This shell, on the −z side, is half of the notched disc in a ladder hinge that folds through 180 degrees.

Datum: the pivot axis; z = 0 between the halves.

- Stile: cavity 57 x 22 mm, centred on y = −36, beginning at x = 62. 6 mm rivets at x = 73 and 112, y = −17 and −55.
- Bush: 14 mm. A 3.42 mm slider turns between the halves; the fork's inside is at z = −5.22, its rim at radius 49.
- Pawl: nose 5.65 mm wide at radius 37.5, widening 2.5 degrees a flank; it lifts to 47. It must lock at 210, 137, 70 and 30 degrees and stop the swing beyond the first and last. At 30 it needs 2 degrees of slack on the opening side.
- Slider spring: 6.5 mm across, centred at radius 20, −42 degrees, 20 mm long across that radius; it must not fall out.
- Moment: 160 N m locked.
- 180,000 a year.

The disc must be thin between slider and fork, yet the shank must fill a 22 mm cavity. One pressing does both: 3.04 mm S355, zinc plated, stepping from z = −10.8 down to −4.9. The step starts at radius 54, clear of the fork's rim.

The disc has a 44 mm radius, so the pawl enters 6.5 mm and lifts 3 mm clear. Its force is 160,000 / 40.75 = 3.9 kN, or 199 MPa on the notch's flank. The notches follow the pawl's taper with 0.15 mm of play and end in round roots of 4.2 mm radius or more, which ease the stress there. The last one is 2 degrees wider. Outside the first and last, the edge rises to a 52.5 mm lug that stops even a lifted pawl.

The spring's window is 5.8 mm wide, narrower than the coil, so two shells cage it. By estimate, to be tested, the notch roots start to yield at about 120 N m, short of the 160 asked; a 500 MPa steel would close the gap.

The model, in CadQuery:

```python
"""Right disc shell."""

from math import cos, radians, sin, sqrt, tan
import cadquery as cq

STAND_OFF = 73  # the top hinges are folded so far
PIVOT_Y = 36
DISC_T = 3.04
FACE_Z = 10.8
DISC_Z = 4.9
SLOPE, SEAM = 35, 0.2  # trimming leaves the flanges 0.1 short of the middle, so they don't meet or bear the rivets' clamping
SHANK_L, SHANK_D, FORM_L, LEAD_IN = 122, 56.5, 140, 4
FRONT_Y, BACK_Y = -PIVOT_Y + SHANK_D / 2, -PIVOT_Y - SHANK_D / 2
DISC_NECK = 20
STEP_R, THROAT_R = 54, 11
DISC_R, LUG_R = 44, 52.5
RIVET_HOLE = 6.1
RIVETS = [(x, -PIVOT_Y + y) for x in (73, 112) for y in (-19, 19)]
BUSH_HOLE = 14.1
PAWL_ANGLE = 210
FOLDED = 180
FOLDS = (0, STAND_OFF, 140, FOLDED)  # straight, stand-off or trestle, A-frame and stored, the last two
SLACKS = (0, 0, 0, 2)  # a stored hinge can open so far, which gives room to the levers that face each other across it
NOSE_R = 37.5
TAPER = 2.5  # of each flank of nose, notches and slots: it leads the pawl in, and load can't drive it out
NOTCH_PLAY = 0.15  # in notches and slots: the pawl seats on the lever's jaws before its taper can wedge
ROOT_AT, ROOT_R = 34.3, 4.2  # the round root of notches and slots
PAWL_T = 6.35
EAR_H = 8
WINDOW_R, WINDOW_ANGLE, WINDOW_L = 20, -42, 20  # in slider and discs
COIL_D = 6.5
NOTCHES = [PAWL_ANGLE - fold for fold in FOLDS]


def polar(r, angle):
    return r * cos(radians(angle)), r * sin(radians(angle))


def run_of(rise):
    """How far a pressed slope runs."""
    return rise * cos(radians(SLOPE)) / sin(radians(SLOPE))


def neck(r, slant, y):
    """A tangent under the disc: where it touches, and where it reaches y."""
    x0, y0 = polar(r, 270 + slant)
    return (x0, y0), (x0 + (y - y0) * cos(radians(slant)) / sin(radians(slant)), y)


def flank(r):
    """Half the width of the seated pawl at that radius."""
    return PAWL_T / 2 - (NOSE_R + EAR_H - r) * tan(radians(TAPER))


def soften(form, sheet):
    """Rounds the top and the root of each slope, then the edge of the walls."""
    form = form.faces("%CONE").edges(">Z").fillet(2.6 * sheet)
    form = form.faces("%CONE").edges("<Z").fillet(3)
    walls = form.faces().filter(lambda f: abs(f.normalAt().z) < 0.01)
    return walls.edges().filter(lambda e: e.Center().z > 4).fillet(2 * sheet)


def notch(end, slack=0):
    """A notch or slot for the pawl, out to that radius, and wider by that angle."""
    spread = tan(radians(slack / 2))
    points = [
        (r, side * (flank(r) + NOTCH_PLAY / 2 + r * spread))
        for r, side in ((ROOT_AT, -1), (end, -1), (end, 1), (ROOT_AT, 1))
    ]
    root = cq.Workplane("XY").center(ROOT_AT, 0).circle(ROOT_R + ROOT_AT * spread).extrude(FACE_Z + 2)
    return cq.Workplane("XY").polyline(points).close().extrude(FACE_Z + 2).union(root)


def disc_form():
    """The outside of a disc shell before it is trimmed: flanged shank, and a step down to the disc."""
    rise = FACE_Z - DISC_Z
    touch, heel = neck(LUG_R, -DISC_NECK, BACK_Y)
    throat = (sqrt(LUG_R**2 - FRONT_Y**2), FRONT_Y)
    form = (
        cq.Workplane("XY", origin=(0, 0, -5))
        .moveTo(*touch)
        .threePointArc((0, LUG_R), throat)
        .lineTo(FORM_L, FRONT_Y)
        .lineTo(FORM_L, BACK_Y)
        .lineTo(*heel)
        .close()
        .extrude(FACE_Z + 5)
        .edges("|Z")
        .filter(lambda e: e.Center().x > 1)
        .fillet(THROAT_R)
    )
    step = cq.Solid.makeCone(STEP_R, STEP_R + run_of(rise), rise, pnt=cq.Vector(0, 0, DISC_Z))
    return soften(form.cut(cq.Workplane(obj=step)), DISC_T)


def disc_outline():
    """Four notches, and a lug beyond the first and the last."""
    straight, folded = polar(70, PAWL_ANGLE), polar(70, PAWL_ANGLE - FOLDED)
    plane = cq.Workplane("XY", origin=(0, 0, SEAM / 2))
    shank = (
        plane.polyline([folded, straight, (-LUG_R, BACK_Y - 5), (SHANK_L, BACK_Y - 5), (SHANK_L, LUG_R)])
        .close()
        .extrude(FACE_Z + 1)
    )
    outline = plane.circle(DISC_R).extrude(FACE_Z + 1).union(shank)
    for angle, slack in zip(NOTCHES, SLACKS):
        outline = outline.cut(notch(LUG_R + 10, slack).rotate((0, 0, 0), (0, 0, 1), angle + slack / 2))
    return outline


def disc_holes():
    """The window is narrower than the slider's spring, so that the two discs cage it."""
    window = (
        cq.Workplane("XY")
        .rect(COIL_D - 0.7, WINDOW_L)
        .extrude(FACE_Z + 1)
        .edges("|Z")
        .fillet(0.5)
        .translate((WINDOW_R, 0, 0))
        .rotate((0, 0, 0), (0, 0, 1), WINDOW_ANGLE)
    )
    return (
        cq.Workplane("XY")
        .circle(BUSH_HOLE / 2)
        .pushPoints(RIVETS)
        .circle(RIVET_HOLE / 2)
        .pushPoints([(SHANK_L, FRONT_Y), (SHANK_L, BACK_Y)])  # lead-in to the stile
        .polygon(4, 2 * LEAD_IN)
        .extrude(FACE_Z + 1)
        .union(window)
    )


def pressed(form, outline, holes, sheet):
    return form.solids().faces("<Z").shell(-sheet).intersect(outline).cut(holes)


def make_left_disc_shell():
    return pressed(disc_form(), disc_outline(), disc_holes(), DISC_T)


result = make_left_disc_shell().mirror("XY")
```
